Everything the robot servo lifts hangs on this piece: it takes the last gear mesh and turns the horn at 50 rpm. Heights are from the gear deck.

A 4 x 9 x 4 bearing (inner ring 5.6 mm across) lies from -4.0 to 0, a 6 x 12 x 3 (inner ring 7.7) from 10.4 to 13.4. The drive comes from 11 teeth, module 0.5, 25 degrees, shift +0.25, 11.0 mm away, from 3.1 to 7.9; the ratio is 3:1. On that pinion's axis turn wheels 15.9 mm across up to 1.1 and 15.0 mm across from 7.9 to 10.1. The walls are 8.8 mm from the shaft's axis. The housing ends at 15.1.

The horn has the standard 25-tooth, 5.9 mm spline and an M3 screw; the shaft may reach 19.5. Stall is 1.32 N m with 132 N across the spline. Greased inside; 50,000 a year.

One piece avoids a joint that would have to carry the full 1.32 N m. It is turned from brass C360, tapped, broached for the spline and hobbed.

The gear has 33 teeth, 17.25 mm across and 4.4 mm wide. Stall puts 1.32 / 0.00825 = 160 N on them. Below it a 5.4 mm stem, and above it a 6.6 mm collar, pass the two neighbouring wheels by at least 0.2 mm. Both end as shoulders that touch only the bearings' inner rings, with 0.2 mm of float between them. The journals are 0.01 mm under the bores, so the shaft slides in during assembly.

The spline is 3.6 mm long. A neck 5.2 mm thick under it, just below the spline's 5.3 mm roots, gives the broach its run-out. With the 3 mm thread inside, it is the weakest section: about 54 MPa of shear at stall. The thread is 5 mm deep.

CAD program (FreeCAD, mm):

```python
"""Output gear. z = 0 is the underside of its teeth, 3.1 above the gear deck.

The _Z levels and SPLINE_TOP count from 22.9 below the deck.
"""

import math

import FreeCAD as App
import Part
from FreeCAD import Vector

DECK_Z = 22.9
THRUST_H = 0.2
WHEEL_BACKLASH = 0.04  # off each tooth: room for the scatter of the moulded centres
OUTPUT_MODULE, OUTPUT_COUNT, OUTPUT_SHIFT, OUTPUT_ANGLE = 0.5, 33, -0.25, 25  # pressure angle
FLOAT, FACE_GAP = 0.1, 0.4  # end float at each thrust face; between faces that pass each other
EDGE, LEAD_IN = 0.1, 0.3  # chamfers: under the teeth; on top of them and on the journals' ends
WHEEL_1_FACE = 0.8
OUTPUT_FACE = 4.4
PINION_1_FACE = 1.9
PINION_3_FACE = 4.8
SPLINE_TEETH, SPLINE_D, SPLINE_ROOT_D, SPLINE_L = 25, 5.9, 5.3, 3.6  # 25T standard servo horn spline
SPLINE_LAND, SPLINE_CHAMFER = 0.08, 0.45
SPLINE_TOP, NECK_D, NECK_L = 42.2, 5.2, 1.0
HORN_THREAD, HORN_PITCH, HORN_SINK_D = 3.0, 0.5, 3.4  # M3 horn screw
HORN_THREAD_L, HORN_DRILL_L = 5.0, 6.5
UPPER_BORE, LOWER_BORE, LOWER_WIDTH = 6.0, 4.0, 4.0  # MR126 and 684ZZ, static ratings 295 N and 225 N
COLLAR_D = 6.6
STEM_D = 5.4
JOURNAL_PLAY = 0.01  # the shaft slides in both bearings, which stay in their seats
UPPER_Z = 33.3
GEAR_1_Z = DECK_Z + THRUST_H + FLOAT
GEAR_3_Z = GEAR_1_Z + WHEEL_1_FACE + PINION_1_FACE + FLOAT
WHEEL_3_Z = GEAR_3_Z + PINION_3_FACE
OUTPUT_Z = WHEEL_3_Z - FACE_GAP - OUTPUT_FACE
ORIGIN, AXIS = Vector(0, 0, 0), Vector(0, 0, 1)


def polygon_face(points):
    return Part.Face(Part.makePolygon(points + points[:1]))


def turned(profile):
    """Half a section, from (radius, z) points, revolved about z."""
    return polygon_face([Vector(r, 0, z) for r, z in profile]).revolve(ORIGIN, AXIS, 360)


def tip_radius():
    return OUTPUT_MODULE * (OUTPUT_COUNT / 2 + 1 + OUTPUT_SHIFT)


def tooth_gaps(height):
    """The involute gaps of the gear, from z = 0 up to height, with a tooth on +x."""
    pressure = math.radians(OUTPUT_ANGLE)
    pitch = OUTPUT_MODULE * OUTPUT_COUNT / 2
    base, root = pitch * math.cos(pressure), pitch - OUTPUT_MODULE * (1.25 - OUTPUT_SHIFT)
    end = tip_radius() + 0.1 * OUTPUT_MODULE
    thickness = OUTPUT_MODULE * (math.pi / 2 + 2 * OUTPUT_SHIFT * math.tan(pressure)) - WHEEL_BACKLASH

    def flank(radius, side):
        roll = math.acos(base / radius)
        angle = math.pi / OUTPUT_COUNT - thickness / (2 * pitch) - (math.tan(pressure) - pressure) + (math.tan(roll) - roll)
        return Vector(radius * math.cos(angle), side * radius * math.sin(angle), 0)

    sides = []
    for side in (1, -1):
        curve = Part.BSplineCurve()
        curve.interpolate([flank(root + (end - root) * k / 4, side) for k in range(5)])
        sides.append(curve.toShape())
    outer = Part.makePolygon([flank(end, 1), Vector(end + OUTPUT_MODULE, 0, 0), flank(end, -1)])
    bottom = Part.makeLine(flank(root, -1), flank(root, 1))
    outline = Part.Wire([sides[0]] + outer.Edges + [sides[1], bottom])
    gap = Part.Face(outline).extrude(Vector(0, 0, height))
    return [gap.rotated(ORIGIN, AXIS, (k + 0.5) * 360 / OUTPUT_COUNT) for k in range(OUTPUT_COUNT)]


COLLAR_H, SHAFT_H = UPPER_Z - OUTPUT_Z, SPLINE_TOP - OUTPUT_Z
NECK_H = SHAFT_H - SPLINE_L
JOURNAL_H = NECK_H - NECK_L
STEM_H = DECK_Z + 2 * FLOAT - OUTPUT_Z
FOOT_H = STEM_H - LOWER_WIDTH


def serration():
    """Outline of the spline: the two corners of each crest, then the root of the vee behind it."""
    pitch, land = 2 * math.pi / SPLINE_TEETH, SPLINE_LAND / SPLINE_D
    return [Vector(d / 2 * math.cos(k * pitch + turn), d / 2 * math.sin(k * pitch + turn), NECK_H)
            for k in range(SPLINE_TEETH) for d, turn in ((SPLINE_D, -land), (SPLINE_D, land), (SPLINE_ROOT_D, pitch / 2))]


tip, neck, spline, stem = tip_radius(), NECK_D / 2, SPLINE_D / 2, STEM_D / 2
journal, foot = (UPPER_BORE - JOURNAL_PLAY) / 2, (LOWER_BORE - JOURNAL_PLAY) / 2
gear = turned([(0, FOOT_H), (foot - LEAD_IN, FOOT_H), (foot, FOOT_H + LEAD_IN), (foot, STEM_H), (stem, STEM_H), (stem, 0),
               (tip - EDGE, 0), (tip, EDGE), (tip, OUTPUT_FACE - LEAD_IN), (tip - LEAD_IN, OUTPUT_FACE),
               (COLLAR_D / 2, OUTPUT_FACE), (COLLAR_D / 2, COLLAR_H), (journal, COLLAR_H), (journal, JOURNAL_H - LEAD_IN),
               (journal - LEAD_IN, JOURNAL_H), (neck, JOURNAL_H), (neck, NECK_H), (spline, NECK_H), (spline, SHAFT_H - SPLINE_CHAMFER),
               (spline - SPLINE_CHAMFER, SHAFT_H), (0, SHAFT_H)])
gear = gear.rotated(ORIGIN, AXIS, 180 / OUTPUT_COUNT)  # the seam falls in a tooth gap, so no tooth is split
gear = gear.cut(tooth_gaps(OUTPUT_FACE))
splined = polygon_face(serration()).extrude(Vector(0, 0, SPLINE_L))
gear = gear.cut(Part.makeCylinder(SPLINE_D, SPLINE_L, Vector(0, 0, NECK_H)).cut(splined))

# M3 for the horn screw
core, thread, sink = (HORN_THREAD - HORN_PITCH) / 2, HORN_THREAD / 2, HORN_SINK_D / 2
drill_z, thread_z = SHAFT_H - HORN_DRILL_L, SHAFT_H - HORN_THREAD_L
gear = gear.cut(turned([(0, drill_z - core * math.tan(math.radians(31))), (core, drill_z), (core, thread_z), (thread, thread_z),
                        (thread, SHAFT_H - (sink - thread)), (sink, SHAFT_H), (0, SHAFT_H)]))

result = gear
Part.show(result)
```
